- Turns oil pressure into thrust in the ram of a hand-held rebar bender: up to 210 bar behind it, stroke 60 mm, 500 strokes a day.
- Datum: its front face, on the axis.
- Cylinder: 70 mm bore. At full stroke the full bore begins only 3.5 mm behind the datum.
- Cylinder floor: the piston rests on it at home. Four 3.3 mm oil holes open there, three at radius 28 and one at 23, and a 3.8 mm port in the wall, centred 2 mm ahead of the floor. All must stay open.
- Rod: 28 mm, with a 20.05 mm end, 10 long, pressed in from the front; its shoulder takes the thrust.
- Two nested return springs push on the front: 58 mm outside, 38.5 inside, 1,120 N together.
- Frame: a ring 59.5 to 72 mm across stops the front face.
- Bought rings: seal for a groove 62.5x3.2, guide ring for 66.9x4.
- Runs in mineral oil. 3,000 a year.

At 210 bar the oil pushes with 21 x 3,848 = 81 kN. Nearly all of it passes to the rod's shoulder, over 233 mm² once the edges are broken: about 350 MPa. That calls for steel, and I turn the piston from 42CrMo4. Land, grooves and rod seat are cut in one chucking, so they run true to each other.

The springs stand in a ring-shaped recess 7 mm deep, which gives them that much length without lengthening the tool. The recess decides where the rings go. The guide ring's shallow groove fits round it and leaves 3.7 mm of wall. The seal's deeper groove would leave 1.5 mm there, so it lies behind the recess floor. The guide ring starts 3.5 mm from the front, just inside the full bore at the end of the stroke.

At the back only a central boss touches the cylinder floor. It stands 1 mm proud, so all four holes stay open, and a bevel on the rim keeps the side port open.

The part in build123d (millimetres):

```python
"""Piston. Origin at its front face. The return springs sit in the ring between hub and skirt"""

from math import dist
from build123d import *

SOCKET_D = 20
BORE_D = 70
SPIGOT_L = 2.5
BORE_LEAD = 6
PISTON_L = 16.5
PISTON_CROWN = 14
PISTON_RECESS = 7
SPRING_HUB_D = 38
RECESS_CORNER = 1
ROD_SEAT_L = 10
PISTON_GROOVE_D = BORE_D - 7.5
PISTON_GROOVE_X = 8.8
PISTON_GROOVE_W = 3.2
GUIDE_GROOVE_D, GUIDE_GROOVE_X, GUIDE_GROOVE_W = BORE_D - 3.1, BORE_LEAD - SPIGOT_L, 4  # ISO 10766
SPRING_POCKET_D = 59.5


def outline(points, plane=Plane.XY):
    """A closed sketch through (u, v) or (u, v, corner radius)."""
    with BuildSketch(plane) as sketch:
        Polygon(*[p[:2] for p in points], align=None)
        for p in points:
            if len(p) > 2:
                fillet(min(sketch.vertices(), key=lambda v: dist((v.X, v.Y), p[:2])), p[2])
    return sketch.sketch


def turn(profile, mode=Mode.ADD):
    """Revolves (radius, z) about Z."""
    revolve(outline(profile, Plane.XZ), Axis.Z, mode=mode)


land, socket = BORE_D / 2 - 0.1, SOCKET_D / 2
with BuildPart() as piston:
    turn([(0, ROD_SEAT_L + 1), (socket, ROD_SEAT_L + 1, 0.5), (socket, 0.6), (socket + 0.6, 0), (land - 0.4, 0), (land, 0.4), (land, PISTON_CROWN),
          (land - 3, PISTON_L - 1), (15, PISTON_L - 1), (14, PISTON_L), (0, PISTON_L)])
    for d, start, width in ((GUIDE_GROOVE_D, GUIDE_GROOVE_X, GUIDE_GROOVE_W), (PISTON_GROOVE_D, PISTON_GROOVE_X, PISTON_GROOVE_W)):
        turn([(d / 2, start), (land, start), (land, start + width), (d / 2, start + width)], Mode.SUBTRACT)
    turn([(SPRING_HUB_D / 2, 0), (SPRING_POCKET_D / 2, 0), (SPRING_POCKET_D / 2, PISTON_RECESS, RECESS_CORNER),
          (SPRING_HUB_D / 2, PISTON_RECESS, RECESS_CORNER)], Mode.SUBTRACT)

result = piston.part
```
